Liquid spilled on a robot's turntable must not reach the slip ring and bearing in its centre. This part is the dam between them.

Heights are from the turntable's deck, in mm.
- It stands in a round recess of 62.1 radius, whose floor is at -5.5, and turns with it.
- A fixed plate covers the centre, with its underside at +1.5. That underside has a ring groove from radius 56 to 64, with its roof at +4. Nothing may rub.
- Screw heads, slip ring, wires and a cable tie fill the recess out to radius 54.
- Two wire bundles leave the recess in grooves 8 wide, centred 16 to the left of the axis, looking outward; the second groove is the first turned half round. They run between the floor and deck level.
- Water and 70% alcohol; no load.

Needed: 200 a year.

The dam has to overlap the fixed plate without touching it. A plain upright ring does this by reaching into the groove above.

It runs from radius 58 to 62, which leaves 2 mm to each side of the groove and 0.1 mm to the recess. Its top is at +3. That overlaps the plate's underside by 1.5 mm and stays 1 mm below the groove's roof, so liquid would have to climb through the gap.

Two notches, 8 mm wide and 5.5 mm high, let the wires out. They end at deck level, so the wall above the deck is unbroken. Sealant fills the notches and the seat; without it, liquid in the wire grooves would pass under the dam.

It is milled from 6061 aluminium, ring and notches together, and anodised against water and alcohol.

The model, in CadQuery:

```python
"""Splash ring."""

import cadquery as cq

DUCT_W = 8
SPLASH_R = (58, 62)
SPLASH_TOP = 3
NOTCH_H = 5.5
TRAY_Z = -5.5
GROOVE_Y = -16
GROOVE_END = -168

notches = (
    cq.Workplane("XY", origin=(0, 0, TRAY_Z))
    .pushPoints([(GROOVE_END / 2, GROOVE_Y), (-GROOVE_END / 2, -GROOVE_Y)])
    .rect(abs(GROOVE_END), DUCT_W)
    .extrude(NOTCH_H)
)

dam = (
    cq.Workplane("XY", origin=(0, 0, TRAY_Z))
    .circle(SPLASH_R[1])
    .circle(SPLASH_R[0])
    .extrude(SPLASH_TOP - TRAY_Z)
    .cut(notches)
)

result = dam
```
